Turns one gripper finger's link from a crank inside the housing.

- Datum: mid-length, on the axis.
- Steel crank hub, 32 mm wide, in the middle. Two aluminium fork cheeks from 53 to 70 mm out, one at each end. Their bores will be made to suit this shaft.
- Between them, sleeves with plain 20 mm bores run in the housing's bushes and take the side forces.
- Caps on the outer faces, 70 mm out, must clamp fork, sleeves and crank together.
- The shaft is pushed in last, from one side.
- Torque: 272 N m from the crank, half to each cheek, at every hard grip.
- 360 a year.

Half the torque, 136 N m, enters an aluminium cheek only 17 mm wide. A 6 mm key would press on it with 13.6 kN over 47.6 mm², or 286 MPa. An involute spline of module 1 with 18 teeth spreads the load: 15.1 kN on some 420 mm² of flank, the end chamfer left out, is 36 MPa.

The shaft has to pass through one cheek and the crank to reach the other, so the spline runs from end to end and nothing on it is larger than 20 mm. That also makes it simple: turned from 42CrMo4 against a centre, then hobbed in one pass. The tooth tips fit the sleeves' bores.

At the root diameter of 15.5 mm, 136 N m gives 186 MPa of shear, which calls for alloy steel.

The shaft is 139 mm long and ends 0.5 mm short of each cheek's outer face. The caps therefore bear on the fork, drawn in by an M6 screw at each end. Chamfers of 1.5 mm help the teeth find their hubs.

The part in CadQuery (millimetres):

```python
"""Root shaft. Splined from end to end, it joins the crank inside the housing to the fork outside it."""

import math
import cadquery as cq

PITCH = {3: 0.5, 4: 0.7, 5: 0.8, 6: 1, 8: 1.25}
CORE = {3: 2.5, 4: 3.3, 5: 4.2, 6: 5, 8: 6.8}  # tap drills
RUN_FIT = 0.03
FORK_OUT = 70
SPLINE_MODULE = 1
SPLINE_TEETH = 18
SPLINE_ANGLE = 20
SPLINE_CLEAR = 0.2
SPLINE_LEAD_IN = 1.5
SHAFT_D, SHAFT_END = SPLINE_MODULE * (SPLINE_TEETH + 2), FORK_OUT - 0.5  # the shaft ends short of the caps, so that they clamp fork, sleeves and crank
ROOT_THREAD = (6, 14)


def polar(r, angle):
    """The point r out along a direction."""
    return r * math.cos(math.radians(angle)), r * math.sin(math.radians(angle))


def tapped(body, end, m, depth):
    """A blind thread, drilled three pitches deeper."""
    for d, deep in ((m, depth), (CORE[m], depth + 3 * PITCH[m])):
        body = body.faces(end).workplane(origin=(0, 0, 0)).hole(d, deep)
    return body


def spline(root, tip, thinner=0):
    """Involute teeth between two diameters; one of them stands on x."""
    pitch = SPLINE_MODULE * SPLINE_TEETH
    base = pitch * math.cos(math.radians(SPLINE_ANGLE))
    involute = lambda d: math.tan(math.acos(base / d)) - math.acos(base / d)
    half = lambda d: math.degrees((math.pi * SPLINE_MODULE / 2 - thinner) / pitch + involute(pitch) - involute(max(d, base)))
    start = max(root, base)
    step = 360 / SPLINE_TEETH

    teeth = cq.Workplane("XY").moveTo(*polar(root / 2, -half(start)))
    for i in range(SPLINE_TEETH):
        a = i * step
        teeth = (
            teeth.lineTo(*polar(start / 2, a - half(start)))
            .threePointArc(polar(pitch / 2, a - half(pitch)), polar(tip / 2, a - half(tip)))
            .threePointArc(polar(tip / 2, a), polar(tip / 2, a + half(tip)))
            .threePointArc(polar(pitch / 2, a + half(pitch)), polar(start / 2, a + half(start)))
            .lineTo(*polar(root / 2, a + half(start)))
            .threePointArc(polar(root / 2, a + step / 2), polar(root / 2, a + step - half(start)))
        )
    return teeth.close()


d = SHAFT_D - RUN_FIT
teeth = spline(SHAFT_D - 4.5 * SPLINE_MODULE, SHAFT_D + SPLINE_CLEAR, RUN_FIT).extrude(SHAFT_END, both=True)
shaft = (
    cq.Workplane("XY")
    .cylinder(2 * SHAFT_END, d / 2)
    .edges("%CIRCLE")
    .chamfer(SPLINE_LEAD_IN)
    .intersect(teeth)
)
for end in (">Z", "<Z"):
    shaft = tapped(shaft, end, *ROOT_THREAD)

result = shaft
```
